An outward-opening cabin door must stop at 95° and stay there in 20 m/s gusts. Design the link between the door frame and the track on the door.

Datum: the hinge axis, with the door shut; x runs along the door, y into the room.

- Frame end: a screw with a 12 mm shoulder, at x 200, y 83, hanging from the underside of the frame's top rail. The shoulder reaches 11 mm below the rail.
- Door end: a like screw, M10 x 10 thread upward, slides in a slot along y 83. Its centre can travel from x 201 to 540. At 95° it must be at x 201. Each end of the slot has a notch, 7 mm deep toward the door leaf: wind that would shut the open door pushes the screw into it, and the door stays.
- Height: the track is 5 mm thick, its top 18 mm below the rail. The link works in between.

Wind loads the link with 3.0 kN, in pull or push. A cord looped round it draws it sideways to release the door. Outdoor air reaches it whenever the door is open. Quantity: 1350 a year, 300 of them for 115° doors with a longer track.

With the door turned to 95° and the sliding screw at x 201, the two screws are 320 mm apart, and that sets the arm's length. Shut, the slider then stands at x 520, inside its slot.

The arm is a flat bar with round ends, 350 x 30 x 10 mm, laser-cut from S235, drilled, tapped and zinc-plated. One end has a 12.3 mm hole to turn on its shoulder. The other is threaded M10 right through, so the sliding screw needs no nut in the narrow space under the rail.

The thickness comes from bending. The track's middle lies 15 mm below the arm's, so 3.0 kN gives 45 N·m at the slider. Across the threaded hole that is 45,000 / 333 = 135 MPa, plus 3000 / 200 = 15 MPa of pull. An 8 mm arm would reach about 245 MPa and yield.

In push it is far from buckling: π² x 210,000 x 2500 / 320² = 51 kN.

The part in build123d (millimetres):

```python
"""Stay arm. The origin is on the frame screw's axis, at the arm's underside; x runs to the sliding screw, z up."""

import math
from build123d import *

STAY_L = 320
STAY_T = 10
STAY_W = 30
STAY_SCREW_D = 12
X, Y, Z = Vector(1, 0, 0), Vector(0, 1, 0), Vector(0, 0, 1)
ORIGIN = (0, 0, 0)
CUT = Mode.SUBTRACT


def outline(points):
    """A closed sketch through (u, v) corners; (u, v, radius) is a rounded one."""
    spots, corners = [Vector(*p[:2]) for p in points], []
    for k, (point, at) in enumerate(zip(points, spots)):
        back, on = (spots[k - 1] - at).normalized(), (spots[(k + 1) % len(spots)] - at).normalized()
        radius, half = point[2] if len(point) > 2 else 0, math.radians(back.get_angle(on)) / 2
        reach = radius / math.tan(half)
        corners.append([at + back * reach, at + (back + on).normalized() * (radius / math.sin(half) - radius), at + on * reach] if radius else [at])
    sides = [Edge.make_line(a[-1], b[0]) for a, b in zip(corners[-1:] + corners, corners) if (b[0] - a[-1]).length > 1e-6]
    with BuildSketch() as sketch:
        make_face(sides + [Edge.make_three_point_arc(*corner) for corner in corners if len(corner) > 1])
    return sketch.sketch


def oblong(us, vs, radius=0):
    """A rectangle between two pairs of ends, with rounded corners."""
    return outline([(us[0], vs[0], radius), (us[1], vs[0], radius), (us[1], vs[1], radius), (us[0], vs[1], radius)])


def prism(sketch, axis, ends, mode=Mode.ADD):
    """Extrudes a sketch between two ends along X (drawn in y, z), Y (in x, z) or Z (in x, y)."""
    plane = Plane.YZ if axis == X else Plane.XZ if axis == Y else Plane.XY
    extrude(Pos(axis * ends[0]) * plane.location * sketch, ends[1] - ends[0], dir=axis, mode=mode)


def bosses(d, starts, along, length, mode=Mode.ADD):
    with Locations(*(Plane(start, z_dir=along) for start in starts)):
        Cylinder(d / 2, length, align=(Align.CENTER, Align.CENTER, Align.MIN), mode=mode)


def holes(d, starts, along, depth):
    if starts:
        bosses(d, starts, along, depth, CUT)


r = STAY_W / 2
with BuildPart() as piece:
    prism(oblong((-r, STAY_L + r), (-r, r), r), Z, (0, STAY_T))
    holes(STAY_SCREW_D + 0.3, [ORIGIN], Z, STAY_T)
    holes(10, [(STAY_L, 0, 0)], Z, STAY_T)  # M10

result = piece.part
```
